Short links are needed between the valve, regulator and gauge tee of five gas lines, 1,800 a year, all alike; every fitting takes 12.7 mm tube 12.7 mm deep in a twin-ferrule end, and its nut stands 10.2 mm out from the end face. Measured down from the regulator's axis, its fitting ends at 60 mm, then come the link and a valve 70 mm long with a nut on its lower end, and a tube support begins at 197 mm; on one line a support 12 mm long must also fit between the two nuts on the link itself. The links carry dry gas at 10 bar, must survive 30 bar and purge vacuum, and bear a careless 150 N at the end of the valve's lever, 85 mm from the tube's axis.

A straight piece of 12.7 x 1.2 mm 316L tube, sawn square at both ends, does the job, since the ferrules grip plain tube.

The neighbours limit the length. Two sockets take 25.4 mm, two nuts 20.4 mm and the support 12 mm, so it can't be under 57.8 mm. Below the regulator, 197 - 60 - 70 - 10.2 = 56.8 mm is the most that may lie between the fittings, which makes 82.2 mm the upper limit. At 70 mm the fittings stand 44.6 mm apart, and 12.2 mm stays free in either place. One length then serves every position.

The lever decides more about the wall than the gas does. Its couple of 150 x 85 = 12,750 N mm on 114 mm³ gives 112 MPa, and the side force adds an estimated 56 MPa, still to be tested. Together that is 168 MPa, barely under the 170 MPa at which annealed 316L may begin to yield, so the test must be made with the full 150 N. At 30 bar the hoop stress is only 3 x 10.3 / 2.4 = 13 MPa.

CAD program (CadQuery, mm):

```python
"""Nipple."""

import cadquery as cq

TUBE_D = 12.7
TUBE_WALL = 1.2
NIPPLE_L = 70

result = (
    cq.Workplane("XY")
    .circle(TUBE_D / 2)
    .circle(TUBE_D / 2 - TUBE_WALL)
    .extrude(NIPPLE_L)
)
```
